The battery of a floor robot must not rattle when the robot drives over thresholds, is turned over for cleaning or travels by parcel.

The pack is 137 x 38 x 38 and weighs 0.41 kg. Its long edges are rounded by 9 mm, so its top is flat over a width of 20. It goes up into a well of the chassis from below and rests on a screwed cover. Above it, 1.4 mm stay free under the well's flat roof.

- Take up that gap, and its scatter between mouldings.
- Don't press so hard that the cover bulges or is hard to close.
- Stay in the well when the battery is changed.
- Needed: 400,000 a year, one per robot.

Only a soft filler can take up a gap that varies from one moulding to the next. I die cut a strip of foam 2 mm thick and bond it to the well's roof, so it stays when the pack comes out. In the 1.4 gap it is squeezed by 30%.

It is 16 mm wide, which keeps it on the 20 mm flat of the pack, and 100 long, so it steadies the pack near both ends. With the robot upside down the pack's 4 N rest on 1,600 mm², or 2.5 kPa, which soft foam carries without closing up.

In a hard drop the foam bottoms out and the roof takes the load. The pad is there against rattling, and covering the whole roof would only make the cover harder to close. The corners are rounded by 2, so they don't peel.

The part in build123d (millimetres):

```python
"""Battery pad."""

from build123d import *

DRAFT, SHORT_DRAFT, SHORT_WALL = 0.6, 1, 30  # walls under 30 high take the larger draft


def rect(x0, x1, y0, y1, r=0):
    with BuildSketch() as s, Locations(((x0 + x1) / 2, (y0 + y1) / 2)):
        RectangleRounded(abs(x1 - x0), abs(y1 - y0), r) if r else Rectangle(abs(x1 - x0), abs(y1 - y0))
    return s.sketch


def panel(w, h, at=(0, 0), r=0):
    return rect(at[0] - w / 2, at[0] + w / 2, at[1] - h / 2, at[1] + h / 2, r)


def usual_draft(height):
    return SHORT_DRAFT if abs(height) < SHORT_WALL else DRAFT


def prisms(sketch, z0, z1, draft=None, on=Plane.XY):
    """The sketch at z0, drawn toward z1 and narrowing by the draft."""
    solids, draft = [], usual_draft(z1 - z0) if draft is None else draft
    for face in sketch.faces():
        solid = Solid.extrude(face, (0, 0, z1 - z0))
        if draft:
            walls = [f for f in solid.faces() if abs(f.normal_at().Z) < 0.01]
            solid = solid.draft(walls, Plane.XY if z1 > z0 else -Plane.XY, draft)
        solids.append(solid.moved(on.offset(z0).location))
    return solids


def pad(sketch, z0, z1, draft=None, on=Plane.XY, mode=Mode.ADD):
    add(prisms(sketch, z0, z1, draft, on), mode=mode)


def plate(sketch, z0, z1, on=Plane.XY):
    pad(sketch, z0, z1, 0, on)


with BuildPart() as foam:
    plate(panel(100, 16, r=2), 0, 2)

result = foam.part
```
